A helicopter's control rod turns each of its two blades through a horn on the blade's grip, so 80 horns are needed a year. With the mast axis as zero and distances taken out along the blade and forward of its pitch axis, the rod's ball must stand at (0, 58), 14 mm wide between its faces and held by an M6 screw along the blade; the grip begins 66 out and offers a flat at 39 forward, the floor of a slot 14.16 mm wide and 2 mm deep, with two M6 threads at 76 and 104 out; and the end of the hub's pivot bolt reaches to (0, 46). The rod pushes and pulls with 260 N, square to both directions, once a turn at 850 rpm, outdoors.

The ball must sit beside the mast, yet the grip only begins further out, so the horn is an arm that reaches inwards. The load reverses 850 times a minute, so fatigue decides. I mill it from 7075-T6 and anodise it.

The arm is 14 mm high, which fits the grip's slot with 0.16 mm of play. The slot sets the horn straight, but with that play it can't hold a reversing load still: the two screws do, by friction. The first must hold 260 N × 104 mm / 28 mm = 966 N. An M6 screw of class 8.8, tightened to 10 N m, clamps with about 8.3 kN, which holds 1.2 kN at a friction of 0.15. Should the screws slip, the slot stops the horn. At the first screw, 76 mm from the ball, the moment is 260 N × 76 mm = 19.8 N m. The section there is 10 × 14 mm less the 6.6 mm hole, with a modulus of 292 mm³, which gives 68 MPa.

The arm bends forward in wide curves to the ball. Its inner edge stays 51 mm from the mast line, 5 mm clear of the pivot bolt. A 13 mm deep M6 thread takes the ball's screw.

The part in build123d (millimetres):

```python
"""Pitch horn. x runs out along the blade from the mast axis; y = 0 is the pitch axis, and forward is -y."""

import math
from build123d import *

PITCH = {3: 0.5, 4: 0.7, 5: 0.8, 6: 1, 8: 1.25, 10: 1.5, 12: 1.75, 16: 2}
CLEARANCE = {3: 3.4, 4: 4.5, 5: 5.5, 6: 6.6, 8: 9, 10: 11, 12: 13}
HANGING = (Align.CENTER, Align.CENTER, Align.MAX)


def sin(a):
    return math.sin(math.radians(a))


def tan(a):
    return math.tan(math.radians(a))


def facing(point, normal, x_dir=None):
    """A place whose z looks along the normal; screws and holes go in against it."""
    return Plane(origin=point, x_dir=x_dir, z_dir=normal).location


def profile(corners, plane=Plane.XY):
    """A face through corners (u, v); a third number is the corner's radius, or its chamfer if negative."""
    if sum(a[0] * b[1] - a[1] * b[0] for a, b in zip(corners, [*corners[1:], corners[0]])) < 0:
        corners = corners[::-1]
    points, turns = [Vector(c[0], c[1]) for c in corners], []
    for k, (p, corner) in enumerate(zip(points, corners)):
        size = corner[2] if len(corner) > 2 else 0
        a, b = (points[k - 1] - p).normalized(), (points[(k + 1) % len(points)] - p).normalized()
        half = a.get_angle(b) / 2
        back = size / tan(half) if size > 0 else -size
        turns.append((p + a * back, p + (a + b).normalized() * (size / sin(half) - size) if size > 0 else None, p + b * back))
    edges = []
    for (start, middle, end), following in zip(turns, [*turns[1:], turns[0]]):
        if (end - start).length > 1e-6:
            edges.append(Edge.make_line(start, end) if middle is None else Edge.make_three_point_arc(start, middle, end))
        if (following[0] - end).length > 1e-6:
            edges.append(Edge.make_line(end, following[0]))
    return plane * Face(Wire(edges))


def holes(d, depth, places, lead_in=0):
    with Locations(*places):
        Cylinder(d / 2, depth, align=HANGING, mode=Mode.SUBTRACT)
        if lead_in:
            Cone(d / 2, d / 2 + lead_in, lead_in, align=HANGING, mode=Mode.SUBTRACT)


def tapped(size, depth, places):
    """Blind threads, each with two pitches of tap drill below it."""
    holes(size, depth, places)
    holes(round(size - PITCH[size], 1), depth + 2 * PITCH[size], places)


PAD_Y = -39
HORN_BOLTS = (76, 104)
HORN_THICK = 10
HORN_HEIGHT = 14
LINK_R, BALL_WIDTH = 58, 14  # how far forward the ball stands, and its width between its faces


def horn_holes():
    return [facing((x, PAD_Y, 0), (0, -1, 0)) for x in HORN_BOLTS]


face, out, end = BALL_WIDTH / 2, PAD_Y - HORN_THICK, HORN_BOLTS[1] + 8
with BuildPart() as horn:
    extrude(profile([(end, PAD_Y, 2), (end, out, 3), (56, out, 20), (30, -LINK_R - 7, 12), (face, -LINK_R - 7, 2), (face, -LINK_R + 7, 2), (24, -LINK_R + 7, 12), (48, PAD_Y, 20)]), HORN_HEIGHT / 2, both=True)
    holes(CLEARANCE[6], HORN_THICK, [p * Pos(0, 0, HORN_THICK) for p in horn_holes()])
    tapped(6, 13, [facing((face, -LINK_R, 0), (-1, 0, 0))])

result = horn.part
```
